A dispensing gantry's cross beam, held at modules 940 mm apart, carries a head that twists it by 16 N m at mid-span. The needle, 260 below its axis, may swing 0.1 mm.

Coordinates: height from the centre line; distance from the right end; z forward from the motor's mounting face.
- Rails, 15 wide, 870 long: ±27.5, centred at 542, z 7.5; M3 every 40
- NEMA 23 motor, from behind: 0, 1028
- M4: ±7 at 11.5 and 26; ±5.5 at 1053; earth -11, 988
- Stops, M5: 20 and 35 at 89; -20 and -35 at 995
- Feet, M6 from below, z 1: 27, 197, 367, 717, 887, 1057
- Chain, M3 on top: 939.5, z 14 and 26
- Sensor, M3: 38, 992 ±9.5; 13 mm lead hole 21, 992
- End plates, M3: ±40, z 4; ±47.25, z 38

The carriage reaches ±43.5 and z 44 inside. Sixty a year.

Twist decides the section. An open channel with an 8 mm floor has a torsion constant near 2.1 x 10⁴ mm⁴, and 8 N m over 470 mm to each side would swing the needle 1.7 mm. Closing a box 32 deep behind the floor, with walls of 3 and 4 mm, gives 7.2 x 10⁵ and 0.05 mm.

A closed hollow over a metre long can't be milled, so this is an extruded 6063-T6 profile, 100 x 78, sawn to 1084. Its channel walls stand 89 apart, 1 mm clear of the carriage on each side.

Toward both edges the floor thickens to 14. The feet's M6 threads run into that metal, 14 deep.

The rail seats are milled 0.5 into the floor, so both rails lie in one plane even if the extrusion is slightly uneven. A window in the box's back lets the motor reach the floor, where a bored register centres it. Holes are tapped in a jig, and the beam is anodised.

CAD program (CadQuery, mm):

```python
"""X body."""

import cadquery as cq

SIDES = (-1, 1)
PITCH = {3: 0.5, 4: 0.7, 5: 0.8, 6: 1, 8: 1.25, 12: 1.75}
TAP_DRILL = {3: 2.5, 4: 3.3, 5: 4.2, 6: 5, 8: 6.8, 12: 10.2}
LEAD_IN = 0.5
GANTRY_X = 30
MODULE_W = 100
MODULE_FLOOR = 8
MODULE_WALL = 5.5
RAIL_W, RAIL_Z = 15, 7.5  # the rails lie in milled seats
LIGHT = dict(pitch=40, m=3)  # miniature 15 rail
MOTOR_PITCH = 47.14
MOTOR_PILOT = 38.1
MOTOR_HOLES = [(a * MOTOR_PITCH / 2, b * MOTOR_PITCH / 2) for a in SIDES for b in SIDES]
STEADY_SCREWS = [(-5.5, 25), (5.5, 25)]
IDLER_Y = 50
FORK_SLOTS = [(-7, -24), (7, -24)]
ANCHOR_Y = 11.5
ANCHOR_HOLES = [(-7, 0), (7, 0)]
SENSOR_HOLES = [(0, -9.5), (0, 9.5)]
WIRE_HOLE = 13
FLAG_X = 38
X_BUFFER = dict(high=15)
OVERRUN = 3
X_LENGTH, X_DEPTH, X_RIB, BEAM_Y = 1084, 46, 6, 618
X_BOX, X_BOX_WALL, X_WINDOW = 32, 3, ((-36, 36), (978, 1064))  # a closed box behind the channel takes the twist of the head; the motor stands in a window
X_SECTION = [(50, -X_BOX), (50, X_DEPTH), (44.5, X_DEPTH), (44.5, MODULE_FLOOR)]
X_VOID = [(46, X_BOX_WALL - X_BOX), (46, -X_RIB), (32, -X_RIB), (30, 0)]
BEAM_SCREW_X, BEAM_SCREW_Z = (175, 345, 515), 1  # from the beam's middle
X_RAIL_X, X_RAIL_L, X_MOTOR_Y = 27.5, 870, 1028
X_CARRIAGE_L = 150
X_STOP_T = 20
X_STOP_SCREWS = [(-7.5, 0), (7.5, 0)]
X_TRAVEL = 700
X_STOPS = [(-s * X_RAIL_X, X_LENGTH / 2 + s * ((X_TRAVEL + X_CARRIAGE_L + X_STOP_T) / 2 + X_BUFFER["high"] + OVERRUN)) for s in SIDES]
X_SENSOR_AT = (FLAG_X, 992)
X_WIRE_AT = (21, 992)
X_EARTH_AT = (-11, 988)
LINK = 25
LINK_HOLES = [(LINK / 2, -6), (LINK / 2, 6)]
X_CHAIN = dict(start=(-380, 598))


def about(centres, pattern):
    return [(x + a, y + b) for x, y in centres for a, b in pattern]


def both(half):
    """A symmetric outline from its right half."""
    return [*half, *[(-x, y) for x, y in half[::-1]]]


def profile(points, length):
    """A section in x and z, drawn out along y."""
    return cq.Workplane("XZ").polyline(points).close().extrude(-length)


def rounded(width, length, radius):
    return cq.Sketch().rect(width, length).vertices().fillet(radius)


def drill(body, face, points, d, depth):
    return body.copyWorkplane(face).pushPoints(points).hole(d, depth)


def tap(body, face, points, m, depth):
    """Blind tapped holes, drilled three pitches deeper."""
    return body.copyWorkplane(face).pushPoints(points).cboreHole(TAP_DRILL[m], m, depth, depth + 3 * PITCH[m])


def floor_holes(body, points, d):
    return drill(body, cq.Workplane("XY", origin=(0, 0, MODULE_FLOOR)), points, d, MODULE_FLOOR + X_RIB)


def rail_holes(kind, length):
    count = int((length - 12) // kind["pitch"]) + 1
    return [(0, (k - (count - 1) / 2) * kind["pitch"]) for k in range(count)]


def end_screws(depth):
    return [(s * x, z) for s in SIDES for x, z in ((40, MODULE_FLOOR / 2), ((MODULE_W - MODULE_WALL) / 2, depth - 8))]


middle = X_LENGTH / 2
body = profile(both(X_SECTION), X_LENGTH).cut(profile(both(X_VOID), X_LENGTH))

(x0, x1), (y0, y1) = X_WINDOW
window = (
    cq.Workplane("XY", origin=((x0 + x1) / 2, (y0 + y1) / 2, -X_BOX))
    .placeSketch(rounded(x1 - x0, y1 - y0, 6.5))
    .extrude(X_BOX_WALL)
)
body = body.cut(window)

# rail seats
rails = [(s * X_RAIL_X, middle) for s in SIDES]
rail_floor = cq.Workplane("XY", origin=(0, 0, RAIL_Z))
for x, y in rails:
    rail_seat = (
        cq.Workplane("XY", origin=(x, y, RAIL_Z))
        .placeSketch(rounded(RAIL_W + 0.2, X_RAIL_L + 12, 5.5))
        .extrude(MODULE_FLOOR - RAIL_Z)
    )
    body = body.cut(rail_seat)
body = drill(body, rail_floor, about(rails, rail_holes(LIGHT, X_RAIL_L)), LIGHT["m"], RAIL_Z)

# belt drive: the motor's bore has a lead-in from below
motor = (0, X_MOTOR_Y)
pilot = MOTOR_PILOT + 0.1
body = drill(body, cq.Workplane("XY", origin=(0, 0, MODULE_FLOOR)), [motor], pilot, MODULE_FLOOR)
body = body.cut(
    cq.Workplane(obj=cq.Solid.makeCone(pilot / 2 + LEAD_IN, pilot / 2, LEAD_IN, cq.Vector(0, X_MOTOR_Y, 0), cq.Vector(0, 0, 1)))
)
body = floor_holes(body, about([motor], MOTOR_HOLES), 5)
body = floor_holes(body, about([(0, ANCHOR_Y)], ANCHOR_HOLES) + about([(0, IDLER_Y)], FORK_SLOTS) + about([motor], STEADY_SCREWS), 4)

body = floor_holes(body, about(X_STOPS, X_STOP_SCREWS), 5)
body = floor_holes(body, [X_EARTH_AT], 4)
body = floor_holes(body, about([X_SENSOR_AT], SENSOR_HOLES), 3)
body = floor_holes(body, [X_WIRE_AT], WIRE_HOLE)

# end covers
body = tap(body, cq.Workplane("XZ"), end_screws(X_DEPTH), 3, 9)
body = tap(body, cq.Workplane("ZX", origin=(0, X_LENGTH, 0)), [(z, x) for x, z in end_screws(X_DEPTH)], 3, 9)

# beam screws
beam_screws = [(BEAM_SCREW_Z, middle + s * x) for s in SIDES for x in BEAM_SCREW_X]
body = tap(body, cq.Workplane("ZY", origin=(-MODULE_W / 2, 0, 0)), beam_screws, 6, 14)

# the two fixing holes of the chain's end
chain_holes = [(middle + GANTRY_X - x, BEAM_Y - y) for x, y in about([X_CHAIN["start"]], LINK_HOLES)]
body = drill(body, cq.Workplane("YZ", origin=(MODULE_W / 2, 0, 0)), chain_holes, 3, MODULE_WALL)

result = body
```
